Each motor of a quadrotor sits on a flat plate above a round carbon tube, where it could roll. The pad between them has to stop that.

Datum: the motor's axis, y along the tube.

- Tube: 10 mm diameter. Keep the plate's underside within 2 mm of its top.
- Plate: flat, 32 x 48 mm, long side along y.
- Four screw heads, 5.7 mm across and 1.65 mm high, hang under the plate at 45° to y. One pair is at 8 mm radius, the other at 9.5 mm, and the pairs may change places.
- Two cable ties, 3.6 x 1.2 mm, pass down both flanks of the tube at y = ±17.5 mm and pull with 30 N in each leg.
- Loads: 0.24 N m rolling the motor round the tube, 0.18 N m about the motor's axis, 8.2 N thrust.
- The pad stays on the tube when the motor is changed. Four are needed yearly.

A hard saddle, bonded to the tube, turns a round seat into a level one. With a groove, pockets and slots in one small piece and only four to make, I print it in PA12.

It is 24 x 46 x 3 mm. The groove has a 5.1 mm radius, which leaves 0.1 mm for epoxy, and its roof is 0.9 mm thick, so the plate lies 1 mm above the tube. About 400 mm² of glue at 2 MPa and 5 mm radius holds 4 N m. The 24 mm width sets the ties' grip: four legs x 30 N x 12 mm = 1.4 N m, against 0.24 N m.

The screw heads do a second job. Each drops into a through pocket 6.2 mm wide, lengthened by 1.5 mm so that either screw pair fits, and keys the plate against creeping and turning. Slots of 2.4 x 6 mm pass the ties beside the tube.

The part in OpenSCAD (millimetres):

```openscad
// Rail pad. Flat on top and grooved for the rail. The motor's screw heads sit in its slots, and key the plate against creeping and turning.

$fn = 96;

RAIL_D = 10;
PLATE_R = 6;
MOUNT_NEAR = 16;
MOUNT_FAR = 19;
TIE_SLOT_W = 2.4;
TIE_SLOT_L = 6;
PLATE_TIE_Y = 17.5;
RAIL_PAD_W = 24;
RAIL_PAD_L = 46;
RAIL_PAD_T = 3;
RAIL_PAD_ROOF = 1;
GLUE_LINE = 0.1;
HEAD_POCKET = 6.2;
PLATE_TIE_X = (RAIL_D + TIE_SLOT_W) / 2;
eps = 0.01;

// Slots at the motor's four screws, and for the two ties.
module mount_slots(screw_slot) {
    for (a = [45 : 90 : 315])
        rotate(a)
            hull()
                for (x = [MOUNT_NEAR / 2, MOUNT_FAR / 2])
                    translate([x, 0])
                        circle(d = screw_slot);

    for (x = [-PLATE_TIE_X, PLATE_TIE_X], y = [-PLATE_TIE_Y, PLATE_TIE_Y])
        translate([x, y])
            hull()
                for (s = [-1, 1])
                    translate([0, s * (TIE_SLOT_L - TIE_SLOT_W) / 2])
                        circle(d = TIE_SLOT_W);
}

difference() {
    linear_extrude(RAIL_PAD_T)
        difference() {
            offset(r = PLATE_R / 2)
                square([RAIL_PAD_W - PLATE_R, RAIL_PAD_L - PLATE_R], center = true);
            mount_slots(HEAD_POCKET);
        }

    translate([0, 0, RAIL_PAD_T - RAIL_PAD_ROOF - RAIL_D / 2])
        rotate([90, 0, 0])
            cylinder(r = RAIL_D / 2 + GLUE_LINE, h = RAIL_PAD_L + 2 * eps, center = true);
}
```
